This part is the bearing between a fixed steel axle and a turning ball on a hand-held face roller. Heights run outward from the end of the handle's arm.

The axle has a 7.5 mm shoulder up to 1.5 mm, then a 4.92 mm journal with a 0.4 mm root fillet. A 7 mm washer sits from 15.2 mm. A 7 mm E-ring, slid in sideways after your part is on, ends at 16.3, and the axle at 17.8.

The ball comes last, as one closed piece with a collar inside, pushed on along the axle; nobody can reach in afterwards. The collar's bore is 10.8 mm at its face, at 1.4 mm, and narrows by 0.6° a side to 10.4 at its end, at 21.5. A lead-in opens its mouth to 11.2 mm over the first 0.4 mm. Beyond the bore is a cavity 14.2 mm wide, rounded by 5 mm to a floor at 24.6; one rib on its wall comes to 6.2 mm from the axis.

Your part must turn with the collar, hold it against a 50 N pull, and carry 50 N across the axle at 15 mm. It runs unlubricated, near cream and hair. Quantity: 200,000 a year.

Acetal runs dry on steel and bends without cracking, so bearing and snap can be one moulding. The mould parts through the claws, and the bore is reamed to 5 mm for 0.08 mm of clearance.

Two claws rise from 15 mm, 7.6 mm apart, so the E-ring slides in between them. Their barbs hook 0.4 mm behind the collar's end. Going in, a claw about 1.4 mm thick bends by that much over 6.75 mm: 1.5 × 1.4 × 0.4 / 6.75² = 1.8 % strain, which acetal bears. At 50 N the barbs see about 12 MPa.

The body has 0.06 mm of play a side in the collar. Six ribs, 0.04 mm tight a side, centre it and make both turn together; a tighter fit would close the bore.

At the inner end a flange, 12 mm across and 1 mm thick, carries the collar and stays 0.4 mm off the arm. Its 8.2 mm recess bears on the shoulder and hoods it against hair.

CAD program (CadQuery, mm):

```python
"""Bush. Heights here run outward from the ball's centre, 15 mm from the end of the arm."""

from math import radians, tan
import cadquery as cq

MOUTH_Z = -12.6
SOCKET_D = 14.6
SEAT_DRAFT = 0.6
ROOT_FILLET = 0.25
COLLAR_T = 1
SPIGOT_TOP_Z = 6.5
HUB_D = 10.8
FLANGE_D, FLANGE_T, FLANGE_ROUND, ARM_GAP = 12, 1, 0.4, 0.4
BORE_D, BUSH_TOP_Z, RECESS_D, HUB_PLAY = 5, 0, 8.2, 0.06  # play a side
RIBS, RIB_R, RIB_GRIP = 6, 1.2, 0.04  # grip a side, light enough to leave the bore its clearance
CLAW_GAP, CLAW_W, CLAW_TIP_D, CATCH_PLAY = 7.6, 5.2, 10.1, 0.25
BARB, BARB_H, BARB_LAND = 0.4, 1.5, 0.4
JOURNAL_FILLET = 0.4
SHOULDER_T = 1.5
COLLAR_Z = MOUTH_Z - COLLAR_T
FLANGE_Z = COLLAR_Z - FLANGE_T
ARM_END_Z = FLANGE_Z - ARM_GAP
SHOULDER_Z = ARM_END_Z + SHOULDER_T
CATCH_Z = SPIGOT_TOP_Z + CATCH_PLAY
CLAW_TOP_Z = CATCH_Z + BARB_H


def profile(*corners):
    """A half section of (radius, height) corners, to be revolved about z."""
    return cq.Workplane("XZ").polyline(corners).close()


def seat(d, z):
    """The (radius, height) of a drafted seat that is d across at the collar's face."""
    return d / 2 - (z - COLLAR_Z) * tan(radians(SEAT_DRAFT)), z


def claw_room():
    """All that is taken from the bush's outer end to leave two claws, with the washer and the E-ring between them."""
    root = cq.Workplane("XY", origin=(0, 0, BUSH_TOP_Z))
    claw_x = (CLAW_GAP + SOCKET_D) / 2
    claws = (
        root.pushPoints([(claw_x, 0), (-claw_x, 0)])
        .rect(SOCKET_D, CLAW_W)
        .extrude(SOCKET_D, taper=SEAT_DRAFT)
    )
    return (
        root.circle(SOCKET_D / 2)
        .extrude(CLAW_TOP_Z - BUSH_TOP_Z, taper=-SEAT_DRAFT)
        .cut(claws)
        .faces("<Z").edges("%LINE").fillet(ROOT_FILLET)
    )


def bush_body():
    """From the arm outward: the dark flange, the ribbed seat of the collar, and two barbed claws."""
    body, barb = HUB_D - 2 * HUB_PLAY, seat(HUB_D, SPIGOT_TOP_Z)[0] + BARB
    bush = (
        profile((0, FLANGE_Z), (FLANGE_D / 2, FLANGE_Z), (FLANGE_D / 2, COLLAR_Z), seat(body, COLLAR_Z), seat(body, CATCH_Z),
                (barb, CATCH_Z), (barb, CATCH_Z + BARB_LAND), (CLAW_TIP_D / 2, CLAW_TOP_Z), (0, CLAW_TOP_Z))
        .revolve(360, (0, 0, 0), (0, 1, 0))
        .faces("<Z").edges().fillet(FLANGE_ROUND)
        .edges("%CIRCLE").filter(lambda e: abs(e.radius() - body / 2) < 1e-4).fillet(ROOT_FILLET)
    )
    ribs = (
        cq.Workplane("XY", origin=(0, 0, MOUTH_Z))
        .polarArray(seat(HUB_D, MOUTH_Z)[0] + RIB_GRIP - RIB_R, 180 / RIBS, 360, RIBS)
        .circle(RIB_R)
        .extrude(BUSH_TOP_Z - ROOT_FILLET - MOUTH_Z, taper=SEAT_DRAFT)
    )
    return bush.union(ribs).cut(claw_room())


def bush_bore(mouth=BORE_D / 2, end=BORE_D / 2):
    """The recess in which the axle's shoulder bears, a chamfer that clears the journal's root, and the bore between these radii."""
    chamfer = BORE_D / 2 + JOURNAL_FILLET
    return (
        profile((0, FLANGE_Z), (RECESS_D / 2, FLANGE_Z), seat(RECESS_D, SHOULDER_Z), (chamfer, SHOULDER_Z),
                (mouth, SHOULDER_Z + chamfer - mouth), (end, BUSH_TOP_Z), (0, BUSH_TOP_Z))
        .revolve(360, (0, 0, 0), (0, 1, 0))
    )


result = bush_body().cut(bush_bore())
```
